- Closes the top of a waterproof hull and carries a lamp block at each end.
- Datum: centre of the lid.
- Hull rim: 124 × 392 mm outside, opening 94 × 362 mm. The lid stays inside the rim's rounded edge, within 120 × 388 mm.
- Rim threads, M5, open into the hull: x = ±52 mm at y = 0, ±62, ±124, ±186 mm; and x = 0 at y = ±186 mm.
- A soft gasket between them is squeezed evenly from 3 to 2.3 mm, at about 1 kN a screw.
- Lamp screws, M3 from above: x = ±19 mm, y = ±158 mm.
- Lamp wires pass at x = 0, y = ±158 mm, in a grommet for a 7 mm hole.
- IP67: 1 m of water, about 10 kPa.
- 12 needed yearly.

Stiffness between the screws matters more than strength, because the gasket must stay squeezed there. I use a flat 3 mm sheet of 5052, laser-cut.

Under 10 kPa, taken as supported at the edges of the 94 mm opening, it bends to about 7 MPa and bows less than 0.1 mm. The water also presses it onto the gasket.

The gasket bends it more. 1 kN every 62 mm is 16 N/mm. A strip of the lid as wide as the gasket, 11 mm, and held level at the screws, bows 16 × 62⁴ / (384 × 70,000 × 25) = 0.35 mm between them. So the squeeze is not even, and the lid as drawn misses that need: about half of the 0.7 mm is left midway. That still presses far harder than the water's 10 kPa, so it seals. For an even squeeze the sheet must be 5 mm thick, with lid screws 4 mm longer: the same strip then bows 0.35 × (3/5)³ = 0.08 mm.

The outline is 116 × 384 mm with 3 mm corners, so it keeps 4 mm inside the rim all round. Sixteen 5.5 mm holes clear the M5 screws. The rim's threads open into the hull, so each of these screws needs a bonded seal under its head.

The four lamp holes are tapped M3 through the sheet, which gives six threads and needs no nuts inside the hull. Two 7 mm holes take the wire grommets. All these lie inside the gasket, so the lamps need their own seals. The sheet is powder coated, with its threads and sealing face masked.

The model, in FreeCAD:

```python
"""Lid."""

import FreeCAD as App
import Part
from FreeCAD import Vector

SIDES = (1, -1)  # left, right
CLEAR = {3: 3.4, 4: 4.5, 5: 5.5, 6: 6.6, 8: 9.0}
PLATE_T = 3
LID_W, LID_L, LID_R = 116, 384, 3
LID_SCREW_X, LID_SCREW_PITCH = 52, 62
LID_SCREWS = [(x, k * LID_SCREW_PITCH) for x in (LID_SCREW_X, -LID_SCREW_X) for k in range(-3, 4)] + [(0, k * LID_SCREW_PITCH) for k in (-3, 3)]
LAMP_FRONT = 175  # from the middle of the lid to the lenses
LAMP_SCREW_X, LAMP_SCREW_Y = 19, 17
LAMP_WIRE_D = 7
LAMP_WIRE_Y = LAMP_SCREW_Y
LID_LAMP_SCREWS = [(x * LAMP_SCREW_X, s * (LAMP_FRONT - LAMP_SCREW_Y)) for s in (-1, 1) for x in SIDES]

part = Part.makeBox(LID_W, LID_L, PLATE_T, Vector(-LID_W / 2, -LID_L / 2, 0))
corners = [e for e in part.Edges if abs(e.CenterOfMass.z - PLATE_T / 2) < 1e-6]
part = part.makeFillet(LID_R, corners)

holes = [Part.makeCylinder(CLEAR[5] / 2, PLATE_T + 2, Vector(x, y, -1)) for x, y in LID_SCREWS]
holes += [Part.makeCylinder(3 / 2, PLATE_T + 2, Vector(x, y, -1)) for x, y in LID_LAMP_SCREWS]
holes += [Part.makeCylinder(LAMP_WIRE_D / 2, PLATE_T + 2, Vector(0, s * (LAMP_FRONT - LAMP_WIRE_Y), -1)) for s in SIDES]

result = part.cut(holes)
Part.show(result)
```
